This ring is the turning outer half of a robot joint's main bearing and part of its case. Depths run rearward from its front face.

- Rollers: 36, crossed at 45°, 5 mm across and 4.9 mm long, on a 70 mm circle at 6.5 mm. They go in last, through the ring. The worst presses with 1.13 kN.
- A separate plug, 7.995 mm across, closes that way in at 0°; a 2 mm m6 pin, parallel to the axis and 41.7 mm from it, locks it and reaches 13.7 mm deep.
- The inner ring is 69 mm across; a 69 × 78 × 5 mm seal closes the rear gap.
- Front: a cover with a 90 mm bore reaches 3 mm over the ring. A clamped rim seats outside 74 mm, with a 76 × 1 mm O-ring; inside it a diaphragm flexes at the datum.
- On 84 mm: twelve M3 bolts pass through from 15°; four M3 screws from 30° reach 5.6 mm in.
- 3,000 a year.

Steel is scarce between the 78 mm seal seat and the 90 mm outside. The 3.5 mm bolt holes on 84 mm leave 1.25 mm on either side there.

The ring is turned from 100Cr6 tube and drilled soft. Only the V is induction hardened, so the threads and the pin's seat stay soft, and it is then ground together with the plug to make one unbroken track. A relief groove at the V's root lets the wheel run out and stays 1.45 mm from the bolt holes.

A roller turned to 45° is 6.8 mm high, so the loading hole is 8 mm. It lies midway between two bolts, with 5.1 mm of steel to each. Inside 74 mm the front face stands back by 0.5 mm, which leaves the diaphragm free to flex. The O-ring's groove is 0.75 mm deep, for a squeeze of a quarter.

The part in build123d (millimetres):

```python
"""Outer ring. Outer ring of the crossed roller bearing, with the loading hole on +x.

The z axis points to the rear, and the ring's front face lies at z = 7.5, so a depth from that face is z - 7.5.
"""

import math
from build123d import *

EDGE = 0.5
SMALL_EDGE = 0.3
M3 = 3
M3_CORE = 2.5
M3_CLEAR = 3.5
THREAD_DEPTH, CORE_DEPTH = 6.5, 8.5
PILOT_PLAY = 0.005  # comes off the ring's outside, which is finished to suit the cover's bore
FRONT_HOLES, FRONT_CIRCLE_D, FRONT_HOLE_ANGLE = 12, 84, 15
SCREWS = 4
FRONT_SCREW_ANGLE = 30
SEAL_W = 5
OUTPUT_SEAL_D = 78
RIM_END_Z = 7.5
RIM_BORE = 74
BODY_D, BODY_END_Z = 90, 25
OUTER_BORE = 71
INNER_D = 69
RACE_D = 70
RACE_Z = 14
ROLLER_D = 5
PRELOAD = 0.003  # set by the grade of the rollers, about 115 N on each
RACE_HALF = (ROLLER_D - PRELOAD) / math.sqrt(2)
RELIEF_W, RELIEF_DEPTH = 1.3, 3.8  # groove at the root of each V, from the roller circle
PLUG_D, PLUG_SET = 8, 0.3
PLUG_PIN_D, PLUG_PIN_Z, PLUG_PIN_L = 2, 3.2, 18
PLUG_PIN_EDGE = 1.5 * PLUG_PIN_D  # from the pin's axis to the plug's outer end
PLUG_PIN_R = BODY_D / 2 - PLUG_SET - PLUG_PIN_EDGE
SETBACK_Z = 8  # the outer ring's face stands back from the diaphragm
OUTPUT_SEAL_Z = BODY_END_Z - SEAL_W
CORD, GLAND_W, GLAND_DEPTH = 1, 1.5, 0.75
RIM_RING_BORE = 76
RIM_GLAND_D = RIM_RING_BORE + CORD


def half_section(*corners):
    """The section to revolve, from (diameter, z) corners. A third number chamfers its corner; a negative one rounds it."""
    with BuildSketch(Plane.XZ) as section:
        with BuildLine():
            Polyline(*[(d / 2, z) for d, z, *_ in corners], close=True)
        make_face()
        for d, z, size in (corner for corner in corners if len(corner) == 3):
            vertex = section.vertices().sort_by_distance((d / 2, z, 0))[0]
            if size > 0:
                chamfer(vertex, size)
            else:
                fillet(vertex, -size)
    return section.sketch


def polar(r, angle):
    return r * math.cos(math.radians(angle)), r * math.sin(math.radians(angle))


def on_circle(diameter, count, first=0):
    """The (x, y) of evenly spaced holes."""
    return [polar(diameter / 2, first + 360 * k / count) for k in range(count)]


FRONT_BOLTS = on_circle(FRONT_CIRCLE_D, FRONT_HOLES, FRONT_HOLE_ANGLE)
FRONT_SCREWS = on_circle(FRONT_CIRCLE_D, SCREWS, FRONT_SCREW_ANGLE)
PLUG_PIN = on_circle(2 * PLUG_PIN_R, 1)


def on_face(places, z, way):
    """Hole places on the face at depth z, for holes that run to the rear (way 1) or to the front (-1)."""
    return Locations(*[Plane((x, y, z), z_dir=(0, 0, -way)) for x, y in places])


def holes(places, diameter, z_from, z_to):
    """Cuts plain holes between two depths in the part that is being built."""
    with on_face(places, z_from, math.copysign(1, z_to - z_from)):
        Hole(diameter / 2, abs(z_to - z_from))


def tapped(places, z, way, thread_depth=THREAD_DEPTH, core_depth=CORE_DEPTH):
    """Cuts blind M3 holes in the part that is being built."""
    with on_face(places, z, way):
        Hole(M3 / 2, thread_depth)
        Hole(M3_CORE / 2, core_depth)


def gland(diameter, z_face, way):
    """The section of an O-ring groove in the face at z_face."""
    floor = z_face + way * GLAND_DEPTH
    return half_section((diameter - GLAND_W, z_face), (diameter + GLAND_W, z_face), (diameter + GLAND_W, floor), (diameter - GLAND_W, floor))


def raceway(way, stock=0, land=None):
    """The corners of the V with its relief groove, front to rear, in the outer ring (way 1) or the inner ring (-1)."""
    land = land or (OUTER_BORE if way > 0 else INNER_D)
    half = RACE_HALF - stock * math.sqrt(2)
    mouth = half - abs(land - RACE_D) / 2
    flank_end, root = RACE_D + way * (2 * half - RELIEF_W), RACE_D + way * 2 * RELIEF_DEPTH
    side = [(land, mouth), (flank_end, RELIEF_W / 2), (root, RELIEF_W / 2)]
    return [(d, RACE_Z - z) for d, z in side] + [(d, RACE_Z + z) for d, z in side[::-1]]


with BuildPart() as ring:
    revolve(half_section(
        (BODY_D - PILOT_PLAY, RIM_END_Z, EDGE), (RIM_BORE, RIM_END_Z), (RIM_BORE, SETBACK_Z), (OUTER_BORE, SETBACK_Z, SMALL_EDGE),
        *raceway(1), (OUTER_BORE, OUTPUT_SEAL_Z), (OUTPUT_SEAL_D, OUTPUT_SEAL_Z, -EDGE),
        (OUTPUT_SEAL_D, BODY_END_Z, SMALL_EDGE), (BODY_D - PILOT_PLAY, BODY_END_Z, EDGE)), Axis.Z)
    revolve(gland(RIM_GLAND_D, RIM_END_Z, 1), Axis.Z, mode=Mode.SUBTRACT)
    holes(FRONT_BOLTS, M3_CLEAR, RIM_END_Z, BODY_END_Z)
    tapped(FRONT_SCREWS, RIM_END_Z, 1)
    holes(PLUG_PIN, PLUG_PIN_D, RIM_END_Z, PLUG_PIN_Z + PLUG_PIN_L)
    with Locations(Plane((BODY_D / 2, 0, RACE_Z), z_dir=(1, 0, 0))):
        CounterSinkHole(PLUG_D / 2, PLUG_D / 2 + EDGE, BODY_D / 2, 90)

result = ring.part
```
